To free a power module from its server, a technician presses a sprung steel strip sideways with the thumb. The bare strip is sharp and narrow, and this part makes it fit to touch.

- Strip: hardened steel, 0.8 thick and 15 high. Its middle plane is 30.2 mm right of the module's centre line. It is flat from 7.1 to 25 mm ahead of the module's front, with a bend before that.
- It has two 3 mm holes on its centre line, 12 and 20.5 mm ahead of the front.
- The thumb presses from the right, toward the mains plug, with up to 20 N.
- The plug's body is 22 wide, centred 17.5 mm right of the centre line. It must go in without touching this part.
- The part must not come off or turn, and must not feed a fire.
- Yearly need: 60,000.

Anything pushed onto the strip could be pulled off again, so I mould the tab round it, in flame-retardant PC-ABS. The plastic runs through the strip's two holes and joins both faces.

The plug decides the thickness. Its side is at 17.5 + 11 = 28.5, and the tab is 2.8 thick, with 1.0 of plastic on each face of the steel. Its inner face is then at 28.8 and clears the plug by 0.3.

The tab is 18 high and 19 long, which covers the strip's edges and tip by 1.5. It starts 7.5 mm ahead of the front, 0.4 past the end of the bend, so the mould closes on flat steel.

The long edges are rounded by 0.7. Three curved ribs, 0.4 high, stand on the outer face only, where the thumb lies, and keep it from slipping off forward.

CAD program (FreeCAD, mm):

```python
"""Thumb tab."""

import math

import FreeCAD as App
import Part
from FreeCAD import Vector

MOD_H = 40
MID = MOD_H / 2
LATCH_T = 0.8
LATCH_W = 15
CRANK_X, CRANK_Y, LATCH_TIP, KEY_YS, KEY_D = 30.2, -5.5, -25, (-12, -20.5), 3
THUMB_YS, THUMB_H, THUMB_T, THUMB_RIBS = (-26.5, -7.5), 18, 2.8, ((-21.5, 9), (-17.5, 11), (-13.5, 12))  # ribs: y, height
RIB_SAGITTA, RIB_W, RIB_OUT = 1.5, 1.2, 0.4


def make_blade():
    """The latch's cranked end, which the tab fits over."""
    blade = Part.makeBox(
        LATCH_T,
        CRANK_Y - LATCH_TIP,
        LATCH_W,
        Vector(CRANK_X - LATCH_T / 2, LATCH_TIP, MID - LATCH_W / 2),
    )
    for y in KEY_YS:  # the thumb tab keys through these
        key = Part.makeCylinder(KEY_D / 2, 2 * LATCH_T, Vector(CRANK_X - LATCH_T, y, MID), Vector(1, 0, 0))
        blade = blade.cut(key)
    return blade


def make_rib(y, high):
    """A round-ended rib along an arc that bows toward the tab's tip."""
    radius = ((high / 2) ** 2 + RIB_SAGITTA**2) / (2 * RIB_SAGITTA)
    angle = math.asin(high / 2 / radius)
    centre = y - RIB_SAGITTA + radius
    inner, outer = radius - RIB_W / 2, radius + RIB_W / 2
    x = CRANK_X + THUMB_T / 2

    def at(r, a):
        return Vector(x, centre - r * math.cos(a), MID + r * math.sin(a))

    end_y = y + RIB_W / 2 * math.sin(angle)
    end_z = high / 2 + RIB_W / 2 * math.cos(angle)
    arcs = [
        Part.Arc(at(outer, -angle), at(outer, 0), at(outer, angle)),
        Part.Arc(at(outer, angle), Vector(x, end_y, MID + end_z), at(inner, angle)),
        Part.Arc(at(inner, angle), at(inner, 0), at(inner, -angle)),
        Part.Arc(at(inner, -angle), Vector(x, end_y, MID - end_z), at(outer, -angle)),
    ]
    wire = Part.Wire([arc.toShape() for arc in arcs])
    return Part.Face(wire).extrude(Vector(RIB_OUT, 0, 0))


tab = Part.makeBox(
    THUMB_T,
    THUMB_YS[1] - THUMB_YS[0],
    THUMB_H,
    Vector(CRANK_X - THUMB_T / 2, THUMB_YS[0], MID - THUMB_H / 2),
)
tab = tab.makeFillet(1.2, [e for e in tab.Edges if e.BoundBox.XLength > 0.01])
tab = tab.makeFillet(0.7, [e for e in tab.Edges if e.BoundBox.XLength < 0.01])
for y, high in THUMB_RIBS:  # grip ribs
    tab = tab.fuse(make_rib(y, high))

result = tab.removeSplitter().cut(make_blade())
Part.show(result)
```
